The front cover of a 63 mm air cylinder also carries the cylinder, which rocks between two brackets 76 mm apart. Measure rearward from the rocking axis. The barrel, 82 mm outside, starts at 20.5 mm and has four M5 threads, 13 mm deep, on a 73 mm circle; M5 x 35 screws are used. The piston comes as near as 30.7 mm. Ahead, the linkage comes within 40 mm of the axis. A 25 mm rod runs through a bush 25 x 32 x 20 and a wiper seal 25 x 33 x 5. Sleeves of 12.9 mm diameter, held by M6 screws, turn in the brackets and pass on 1,870 N of thrust. A G1/4 port must face down, and its flow must be choked to limit the speed. Proof pressure is 9 bar. Build 1,500 a year.

Rod bush, seal and barrel must share one axis, so the spigot, bush seat and seal groove are turned in one chucking. The block is sawn from 6061-T6 bar, and its sides and holes are milled.

The neck is 74 mm wide, 1 mm clear of each bracket, and widens to an 82 mm flange for the barrel. A 7 mm spigot with an O-ring groove ends at 27.5 mm, 3.2 short of the piston.

Each side has a close 12.92 mm seat, 6 mm deep, so the sleeve and not its M6 screw takes the thrust. The M6 hole stops about 2.8 mm from the rod's bore. The four cover screws sit in recesses 11 mm deep; 24 mm of metal remains under their heads, and 11 mm of screw enters the barrel.

The port reaches the cylinder through a 2 mm duct, which chokes the flow.

The part in CadQuery (millimetres):

```python
"""Front head."""

from math import cos, radians, sin, tan
import cadquery as cq


def polar(origin, radius, angle):
    return (origin[0] + radius * cos(radians(angle)), origin[1] + radius * sin(radians(angle)))


EDGE = 0.5
TIP_HOLE_D = 13
TRUNNION_D = TIP_HOLE_D - 0.1
TRUNNION_SEAT_D, TRUNNION_SEAT = TRUNNION_D + 0.02, 6  # a close seat in the head takes the thrust off the screw
TRUNNION_SCREW = 6
TRUNNION_TAP = 12.5
BORE = 63
COVER_CIRCLE, COVER_HOLE = 73, 5.5  # four screws through each cover into the barrel's wall
HEAD_FRONT, NECK_END, HEAD_REAR = -14.5, 16.5, 20.5
HEAD_H, NECK_W, FLANGE_W, NOSE_R, NECK_R = 82, 74, 82, 6, 2
CAP_L = 24
RECESS_D, RECESS = 9, HEAD_REAR - HEAD_FRONT - CAP_L  # leaves the rear cap's thickness, CAP_L, under the screws' heads, so that both covers take the same screws
PORT_D = 13.16
PORT_DEPTH = 16.5
HEAD_PORT_Z = 6  # on the underside
SPIGOT_L = 7
SPIGOT_D = BORE - 0.1
COVER_RING, COVER_GROOVE, COVER_GROOVE_AT = (60, 2), 2.7, 2.5  # groove root (the ring is stretched 3% onto it) and cord, groove width, land before it
THROTTLE_D, THROTTLE_R = 2, 22.5  # each port's duct; the exhaust chokes in it and holds the piston to 0.17 m/s
PORT_CORE, PORT_CORE_DEPTH = 11.8, 20
DRILL_POINT, TAP_RUN_OUT = 140, 2
ROD_CLEAR = 25.5
BUSH_D, BUSH_L = 32, 20  # seat H7; the bush is sold oversize, to press in
SEAL_D = 33
SEAL_GROOVE = 6
MOUTH_D, MOUTH_L, MOUTH_CHAMFER = 29, 3, 1.5
SPIGOT_END = HEAD_REAR + SPIGOT_L
THROTTLE_L = SPIGOT_END - HEAD_PORT_Z - PORT_CORE / 3
SCREWS = [polar((0, 0), COVER_CIRCLE / 2, angle) for angle in range(45, 360, 90)]


def turned(profile):
    """Revolves a list of (diameter, z) about z."""
    return cq.Workplane("XZ").polyline([(d / 2, z) for d, z in profile]).close().revolve(360, (0, 0, 0), (0, 1, 0))


def spigot(z, way):
    """A cover's spigot with its O-ring groove, standing on the face at z."""
    land, end = COVER_GROOVE_AT, SPIGOT_L
    profile = [(0, 0), (SPIGOT_D, 0), (SPIGOT_D, land), (COVER_RING[0], land), (COVER_RING[0], land + COVER_GROOVE),
               (SPIGOT_D, land + COVER_GROOVE), (SPIGOT_D, end - EDGE), (SPIGOT_D - 2 * EDGE, end), (0, end)]
    return turned([(d, z + way * h) for d, h in profile])


def drilled(*steps):
    """A blind hole down from z = 0: (diameter, depth) of each step, then the drill's point."""
    profile, top = [(0, 0)], 0
    for d, depth in steps:
        profile += [(d, -top), (d, -depth)]
        top = depth
    return turned(profile + [(0, -top - d / 2 / tan(radians(DRILL_POINT / 2)))])


seal_z, bush_z = HEAD_FRONT + MOUTH_L, SPIGOT_END - BUSH_L

flange = (
    cq.Workplane("XY", origin=(0, 0, NECK_END))
    .box(FLANGE_W, HEAD_H, HEAD_REAR - NECK_END, centered=(True, True, False))
)
outline = (
    cq.Workplane("XY", origin=(0, 0, HEAD_FRONT))
    .box(FLANGE_W, HEAD_H, HEAD_REAR - HEAD_FRONT, centered=(True, True, False))
    .edges("|Z").chamfer((FLANGE_W - NECK_W) / 2)
)
bore = turned([(0, HEAD_FRONT), (MOUTH_D + 2 * MOUTH_CHAMFER, HEAD_FRONT), (MOUTH_D, HEAD_FRONT + MOUTH_CHAMFER), (MOUTH_D, seal_z),
               (SEAL_D, seal_z), (SEAL_D, seal_z + SEAL_GROOVE), (ROD_CLEAR, seal_z + SEAL_GROOVE), (ROD_CLEAR, bush_z), (BUSH_D, bush_z),
               (BUSH_D, SPIGOT_END - EDGE), (BUSH_D + 2 * EDGE, SPIGOT_END), (0, SPIGOT_END)])
trunnion = (
    drilled((TRUNNION_SEAT_D, TRUNNION_SEAT), (TRUNNION_SCREW, TRUNNION_SEAT + TRUNNION_TAP),
            (TRUNNION_SCREW - 1, TRUNNION_SEAT + TRUNNION_TAP + TAP_RUN_OUT))
    .rotate((0, 0, 0), (0, 1, 0), 90)
    .translate((NECK_W / 2, 0, 0))
)
port = (
    drilled((PORT_D, PORT_DEPTH), (PORT_CORE, PORT_CORE_DEPTH))
    .rotate((0, 0, 0), (1, 0, 0), 90)
    .translate((0, -HEAD_H / 2, HEAD_PORT_Z))
)

head = (
    cq.Workplane("XY", origin=(0, 0, HEAD_FRONT))
    .box(NECK_W, HEAD_H, NECK_END - HEAD_FRONT, centered=(True, True, False))
    .edges("|Y and <Z").fillet(NOSE_R)
    .union(flange)
    .edges("|Y")
    .edges(cq.selectors.BoxSelector((-NECK_W / 2 - 1, -1, NECK_END - 1), (NECK_W / 2 + 1, 1, NECK_END + 1)))
    .fillet(NECK_R)
    .intersect(outline)
    .union(spigot(HEAD_REAR, 1))
    .cut(bore)
)
head = (
    head.copyWorkplane(cq.Workplane(cq.Plane((0, 0, HEAD_FRONT), (1, 0, 0), (0, 0, -1))))
    .pushPoints(SCREWS).cskHole(RECESS_D, RECESS_D + 2 * EDGE, 90, RECESS)
    .pushPoints(SCREWS).hole(COVER_HOLE)
    .cut(trunnion)
    .cut(trunnion.mirror("YZ"))
    .cut(port)
)
head = (
    head.copyWorkplane(cq.Workplane("XY", origin=(0, 0, SPIGOT_END)))
    .pushPoints([(0, -THROTTLE_R)]).hole(THROTTLE_D, THROTTLE_L)
)

result = head
```
